The shaft carries the cord drum of a body-worn clutch, where every gram counts. Heights are from the back of the clutch's base.
- Two bearings, 8 x 12 x 3.5 mm, at 0 to 3.5 and 19.1 to 22.6 mm. Their inner rings are 9.4 mm across; nothing on the shaft may rub the outer rings.
- The upper bearing stays in a removable cover and must slide off by hand. Leave it 0.2 mm of end play.
- A pulley, from 4.1 to 15.6 mm, must be fixed to the shaft and sit against a shoulder. A ratchet above it, from 15.9 to 18.4 mm, is screwed to the pulley and centred by the shaft. Both have bores of nominally 9 mm.
- Loads: cord 355 N down at 11.3 mm; ratchet tooth 400 N up and 160 N sideways at 17.4 mm.
- Under one turn each way per stride. 24 a year.

Torque passes from pulley to ratchet through their own screws, so the shaft only bends. Taking both loads together, the lower bearing carries about 110 N and the peak moment is about 1,040 N mm. A 9 mm shaft with a 6 mm bore then sees about 18 MPa. That is why it can be hollow, and 7075 rather than steel.

The lower journal is 8.005 mm, a light press in its bearing. The upper is 7.99 mm, so the cover lifts off with its bearing. A shoulder at 18.9 mm leaves the 0.2 mm of end play.

The single collar is 10.2 mm across. It seats the pulley at 4.1 mm, and its lower face narrows to 9.4 mm, so it touches only the bearing's inner ring. Above it, one 9 mm seat takes the pressed pulley and centres the ratchet. The shaft is turned from both ends in a collet and left uncoated, which keeps the fits as cut.

The part in build123d (millimetres):

```python
"""Drum shaft."""

import math
from build123d import *

LEAD_IN = 0.3
PLATE_T = 2.7
COVER_Z = 19.9
BEARING_BORE = 8
BEARING_W = 3.5
BEARING_FLANGE_T = 0.8
INNER_RING_D, SHAFT_BORE, END_PLAY, BEARING_FIT = 9.4, 6, 0.2, 0.005
JOURNAL_D, COVER_JOURNAL_D = BEARING_BORE + BEARING_FIT, BEARING_BORE - 2 * BEARING_FIT  # the cover lifts off with its bearings
CLUTCH_T = COVER_Z + PLATE_T
ROTOR_SEAT_D = 9
HUB_Z = 4.1
DRUM_COLLAR_D = 10.2


def outline(corners):
    """A face from its corners (x, y, radius)."""
    points = [Vector(x, y) for x, y, _ in corners]
    ends, edges = [], []
    for k, (p, (_, _, r)) in enumerate(zip(points, corners)):
        a, b = (points[k - 1] - p).normalized(), (points[(k + 1) % len(points)] - p).normalized()
        half = math.acos(a.dot(b)) / 2
        back = r / math.tan(half)
        arc = [Edge.make_three_point_arc(p + a * back, p + (a + b).normalized() * (r / math.sin(half) - r), p + b * back)] if r else []
        ends.append((p + a * back, arc, p + b * back))
    for before, (start, arc, _) in zip([ends[-1], *ends], ends):
        edges += [Edge.make_line(before[2], start), *arc]
    face = Face(Wire(edges))
    return face if face.normal_at().Z > 0 else -face


def turned(profile):
    """A solid of revolution about z from its corners (radius, z)."""
    with BuildPart() as piece:
        with BuildSketch(Plane.XZ) as section:
            add(outline([(r, z, 0) for r, z in profile]))
        revolve(section.sketch, Axis.Z)
    return piece.part


SHAFT_END = COVER_Z - BEARING_FLANGE_T - END_PLAY  # the shoulder under the outer bearing


def drum_shaft_profile():
    r, ring, collar, seat, outer = (d / 2 for d in (JOURNAL_D, INNER_RING_D, DRUM_COLLAR_D, ROTOR_SEAT_D, COVER_JOURNAL_D))
    return [(r - LEAD_IN, 0), (r, LEAD_IN), (r, BEARING_W), (ring, BEARING_W), (collar, BEARING_W + LEAD_IN), (collar, HUB_Z), (seat, HUB_Z),
            (seat, SHAFT_END - LEAD_IN), (seat - 0.1, SHAFT_END), (outer, SHAFT_END), (outer, CLUTCH_T - LEAD_IN), (outer - LEAD_IN, CLUTCH_T)]


with BuildPart() as shaft:
    add(turned([(0, 0), *drum_shaft_profile(), (0, CLUTCH_T)]))
    Hole(SHAFT_BORE / 2)

result = shaft.part
```
